A lifting magnet's coil, 660 mm across and set in resin, outgrows its steel case by 0.5 mm in radius when hot, and the steel wall round it, 680 mm in bore and 165 mm high, must not squeeze it by more than 0.1 MPa. Design the lining that goes between them: it keeps the resin off the whole height of the wall, lets heat through, bears 180 °C for short spells, and leaves room for two 4.5 mm insulated leads that rise beside the coil. It is fitted by hand through the open end of the case before the coil goes in, for 200 magnets a year.

I use heat-conducting, closed-cell silicone sponge with an adhesive back, cut from flat sheet as a strip and laid round the bore. A strip wastes far less sheet than a ring and is easy to press on by hand. Its ends stop 2 mm apart, and tape over the gap keeps the resin out.

The thickness is a balance. At 3 mm, growth of 0.5 mm squeezes the sponge by 17%, and 7 mm stays free beside the coil for the 4.5 mm leads. The sponge must be a grade that takes no more than 0.1 MPa at 25% squeeze, so that it stays under the limit at 17%. A 5 mm strip would be softer but leave only 5 mm, too tight for leads with resin round them. The strip is 165 mm wide, the wall's full height, so none of the wall is left bare for resin to bond to.

The part in FreeCAD (millimetres):

```python
"""Expansion liner. A strip laid round the shell's bore; tape over its seam keeps the resin out."""

import FreeCAD as App
import Part
from FreeCAD import Vector

TOP_T = 25
TOP = 230
RING_BAR = 40
SHELL_D = 750
SEAM_GAP = 2
SHELL_T = 35
ROOF = TOP - TOP_T
SHELL_H, SHELL_BORE = ROOF - RING_BAR, SHELL_D - 2 * SHELL_T
LINER_T = 3
LINER_BORE = SHELL_BORE - 2 * LINER_T


def ring(outer, inner, height):
    return Part.makeCylinder(outer / 2, height).cut(Part.makeCylinder(inner / 2, height))


seam = Part.makeBox(SHELL_BORE, SEAM_GAP, SHELL_H, Vector(0, -SEAM_GAP, 0))

result = ring(SHELL_BORE, LINER_BORE, SHELL_H).cut(seam)
Part.show(result)
```
